- Outlet tube under the tap of a separatory funnel; it leads the liquid into a flask.
- Datum: its upper end, on the vertical axis.
- Upper end: joins the tap's outlet, borosilicate glass 3.3, 9.5 mm outside and 6.5 mm bore, coaxial and solvent-tight.
- Flask: 14/23 joint, 23 mm deep, 12.2 mm at its narrow end. Air must escape past the tube.
- With the datum level with the flask's rim, the outlet must end at least 20 mm below the ground joint, so that drops miss it. At most 65 mm long.
- The last liquid should fall from one point.
- The tap above has a 4 mm bore, and this tube must not slow it.
- 5,000 a year, sterilised at 121 °C.

The tap's outlet is 9.5 mm tube in borosilicate 3.3, so the stem is a length of the same drawn tube, fused on. With equal walls of 1.5 mm the seam has no step inside or out.

In the flask's 12.2 mm narrow end, 9.5 mm leaves 2.7 mm on the diameter for air. The 6.5 mm bore has 2.6 times the area of the tap's 4 mm, so the tap alone sets the flow.

A length of 54 mm goes through the 23 mm joint and ends 31 mm below it. The tip is ground at 40° to the level, which leaves one lowest point for the last drop. A flat 0.8 mm wide blunts that point, since a sharp glass toe would chip and cut.

CAD program (build123d, mm):

```python
"""Stem, z up from its tip; the brief's datum, the upper end, is at z = STEM_SEAM."""

from build123d import *

STEM_SEAM = 54
STEM_D, STEM_WALL, TIP_ANGLE = 9.5, 1.5, 40
TIP_LAND = 0.8

with BuildPart() as stem:
    with BuildSketch():
        Circle(STEM_D / 2)
        Circle(STEM_D / 2 - STEM_WALL, mode=Mode.SUBTRACT)
    extrude(amount=STEM_SEAM)
    split(bisect_by=Plane(Location((STEM_D / 2 - TIP_LAND, 0, 0), (0, TIP_ANGLE, 0))))

result = stem.part
```
